- Covers a service opening under a drone's belly, below the live plugs of its two side arms.
- Datum: body centre, x right, y rearward, in mm, on the underside of a 3 mm plate.
- The opening is a T: x ±72 from y = −78 to −34, then x ±47 on to y = 22.
- M3 threads in the plate at (±78, −68) and (±36, 28).
- Arm bolts end in lock nuts, 9.2 across corners, at (±65, ±13).
- Screw heads of 5.7 stand at (−34.8, −96.8) and (−65.3, −96.8), and an antenna foot of 16 at (50, −105).
- It carries no load but its own weight and spray from below.
- It is taken off in the field, perhaps with a lead hanging loose above it.
- Thirty a year.

Live leads may lie on this cover while someone works, so I want an insulator. Phenolic laminate 2 mm thick is stiff enough over an opening 144 mm wide with nothing to carry, and it is simply drilled and routed from sheet.

The outline follows the opening with an 11 mm lap. That leaves room for screws 6 mm outside the opening, with 5 mm of laminate beyond their centres. The arm nuts set the limit: the narrow part ends at x = 58, and a nut's corner can reach in to x = 60.4. A lap of 14 mm would run into it. At the front the edge is at y = −89, clear of the screw heads and the antenna foot.

The four holes are 3.8 mm for M3, because threads set in a plate and a routed cover never line up exactly. The shape is symmetrical from left to right, so either face may go outward.

The model, in FreeCAD:

```python
"""Middle hatch. Its outer face is at z = 0, and the plate's underside, the brief's datum, at z = 2."""

import math
import FreeCAD as App
import Part
from FreeCAD import Vector

CLEAR = {3: 3.4, 4: 4.5, 5: 5.5, 6: 6.6, 8: 8.5}
HATCH = (292, 212, 2)
HATCH_LAP, HATCH_NUT = 11, 6            # a small hatch's edge and its nuts, from its opening
OPENINGS = {  # in the bottom plate, under the arms' sockets: the corners on the right, and where the hatch's nuts stand
    "front": ([(164, -404, 8), (233, -364, 4), (223, -353, 10), (178, -322, 20), (115, -322, 8), (115, -385, 8)], [(192, -395), (160, -316), (109, -335), (125, -395)]),
    "middle": ([(72, -78, 6), (72, -34, 6), (47, -34, 15), (47, 22, 6)], [(78, -68), (36, 28)]),
    "rear": ([(134, 322, 8), (134, 367, 8), (99, 394, 8), (45, 394, 8), (45, 322, 8)], [(140, 345), (85, 400), (39, 375), (70, 316)])}


def whole(half):
    """A right half of an outline, with its mirror image."""
    return half + [(-p[0], *p[1:]) for p in half[::-1] if p[0]]


def corner(before, at, after, radius):
    """Start, middle and end of the arc that rounds a corner."""
    a, b = (before - at).normalize(), (after - at).normalize()
    half = a.getAngle(b) / 2
    reach = radius / math.tan(half)
    return at + a * reach, at + (a + b).normalize() * (radius / math.sin(half) - radius), at + b * reach


def outline(corners):
    """A flat face through corners (x, y) or (x, y, radius)."""
    points = [Vector(c[0], c[1], 0) for c in corners]
    arcs = [corner(points[k - 1], p, points[(k + 1) % len(points)], c[2]) if len(c) > 2 and c[2] else (p,) for k, (p, c) in enumerate(zip(points, corners))]
    edges = []
    for k, arc in enumerate(arcs):
        if (arc[0] - arcs[k - 1][-1]).Length > 1e-6:
            edges.append(Part.makeLine(arcs[k - 1][-1], arc[0]))
        if len(arc) > 1:
            edges.append(Part.Arc(*arc).toShape())
    return Part.Face(Part.Wire(edges))


def inset(corners, by):
    """The corners of an anticlockwise outline, moved in by a distance."""
    points, moved = [Vector(c[0], c[1], 0) for c in corners], []
    for k, p in enumerate(points):
        a, b = (p - points[k - 1]).normalize(), (points[(k + 1) % len(points)] - p).normalize()
        q = p + Vector(-a.y - b.y, a.x + b.x, 0) * (by / (1 + a.dot(b)))
        moved.append((q.x, q.y, max(corners[k][2] - math.copysign(by, a.cross(b).z) * math.copysign(1, by), 0)))
    return moved


def onto_line(corners, by, spots):
    """The nearest points on a line that runs so far inside an outline."""
    line = outline(inset(corners, by)).OuterWire
    nearest = [line.distToShape(Part.Vertex(x, y, 0))[1][0][0] for x, y in spots]
    return [(round(p.x, 1), round(p.y, 1)) for p in nearest]


def opening(name):
    """Its corners and its nuts. The middle opening lies across the centre line; each of the others has its like on the left."""
    corners, nuts = (whole(half) if name == "middle" else half for half in OPENINGS[name])
    return corners, onto_line(corners, -HATCH_NUT, nuts)


def holes(spots, diameter, depth):
    """Cylinders to cut at each of the spots."""
    return [Part.makeCylinder(diameter / 2, depth + 2, Vector(x, y, -1)) for x, y in spots]


name = "middle"

corners, nuts = opening(name)
hatch = outline(inset(corners, -HATCH_LAP)).extrude(Vector(0, 0, HATCH[2]))
hatch = hatch.cut(holes(nuts, CLEAR[3] + 0.4, HATCH[2]))

result = hatch
Part.show(result)
```
